Below the main breaker of a panelboard, a bolted joint is live at 480 V. People working the breaker's handle must not be able to touch it, yet a fitter should see its state without taking anything off.

Dimensions in millimetres: x and y from the bolt's axis, y up, z from the mounting pan.
- Live straps lie within x ±64 and run up into the breaker. The bolt ends at z 139.5.
- The breaker starts at y 58. It is 154 wide at the pan, 150 at its face, and the face is at z 107.
- Below, a steel barrier stands at y -50.5. Up to z 140 an insulating sheet covers it, with its face at y -49.
- The pan has M5 threads at x ±93, y -20 and 40.
- A steel plate at z 110 has an opening of x ±84, up to y 73, through which the part stands.
- A cover shuts at z 174.5.
- It must not feed a flame and should survive a knock from a tool.
- 2,000 a year.

To be seen through, knocked and flame-retardant at once, the hood is clear polycarbonate, injection moulded with 2.5 mm walls.

It is a box 166 mm wide at the pan and 146 mm high, which leaves 4 mm over the bolt's end. The lower end is open, because the barrier closes it 1 to 5 mm away. The upper end laps 11 to 15 mm over the breaker, and its wall has an opening that follows the case with about 1 mm of play. So no gap lets a finger in.

The sides lean inward by 1 degree. That frees the moulding, and at the steel plate it leaves 3 mm a side. Both end openings run down to the pan, so a single core forms them together with the inside, and the mould needs no slides.

Feet 18 mm wide along both sides take four M5 screws, which a fitter undoes from the front once the steel plate is off.

CAD program (FreeCAD, mm):

```python
"""Joint hood."""

import math

import FreeCAD as App
import Part
from FreeCAD import Vector

DRAFT = 1
CLEAR = 5.5
FACE = 107  # the breaker's face, from the pan
GUARD_W, GUARD_H, GUARD_WALL, GUARD_FOOT, GUARD_YS = 166, 146, 2.5, 18, (-48, 72)
GUARD_SCREWS = [(x, y) for x in (-93, 93) for y in (-20, 40)]

LEAN = math.tan(math.radians(DRAFT))


def drafted(x0, x1, y0, y1, height):
    """A block on a rectangle between its edges, its sides leaning in by the draft."""
    d = height * LEAN
    # makeWedge narrows along y, so it is stood up afterwards
    wedge = Part.makeWedge(x0, 0, -y1, d - y1, x0 + d, x1, height, -y0, -y0 - d, x1 - d)
    return wedge.rotated(Vector(0, 0, 0), Vector(1, 0, 0), 90)


x, (low, high) = GUARD_W / 2, GUARD_YS

half = [
    (x + GUARD_FOOT, 0),
    (x + GUARD_FOOT, GUARD_WALL),
    (x - GUARD_WALL * LEAN, GUARD_WALL),
    (x - GUARD_H * LEAN, GUARD_H),
]
outline = half + [(-px, pz) for px, pz in reversed(half)]
points = [Vector(px, low - 10, pz) for px, pz in outline]
hat = Part.Face(Part.makePolygon(points + points[:1]))
hood = hat.extrude(Vector(0, high - low + 20, 0))
bends = [
    e for e in hood.Edges
    if e.BoundBox.YLength > 1 and abs(e.CenterOfMass.x) < x and e.CenterOfMass.z > 1
]
hood = hood.makeFillet(GUARD_WALL, bends)
hood = hood.common(drafted(-GUARD_W, GUARD_W, low, high, GUARD_H))

hollow = drafted(GUARD_WALL - x, x - GUARD_WALL, low - 10, high - GUARD_WALL, GUARD_H - GUARD_WALL)
hollow = hollow.makeFillet(GUARD_WALL / 2, [e for e in hollow.Edges if e.CenterOfMass.z > 1])

# over the breaker
window = drafted(2 * GUARD_WALL - x, x - 2 * GUARD_WALL, 0, high + 10, FACE + 1)
window = window.makeFillet(
    GUARD_WALL / 2,
    [e for e in window.Edges if e.BoundBox.YLength > 1 and e.CenterOfMass.z > FACE],
)

hood = hood.cut(hollow).cut(window)
for sx, sy in GUARD_SCREWS:
    hood = hood.cut(Part.makeCylinder(CLEAR / 2, GUARD_WALL, Vector(sx, sy, 0)))

result = hood
Part.show(result)
```
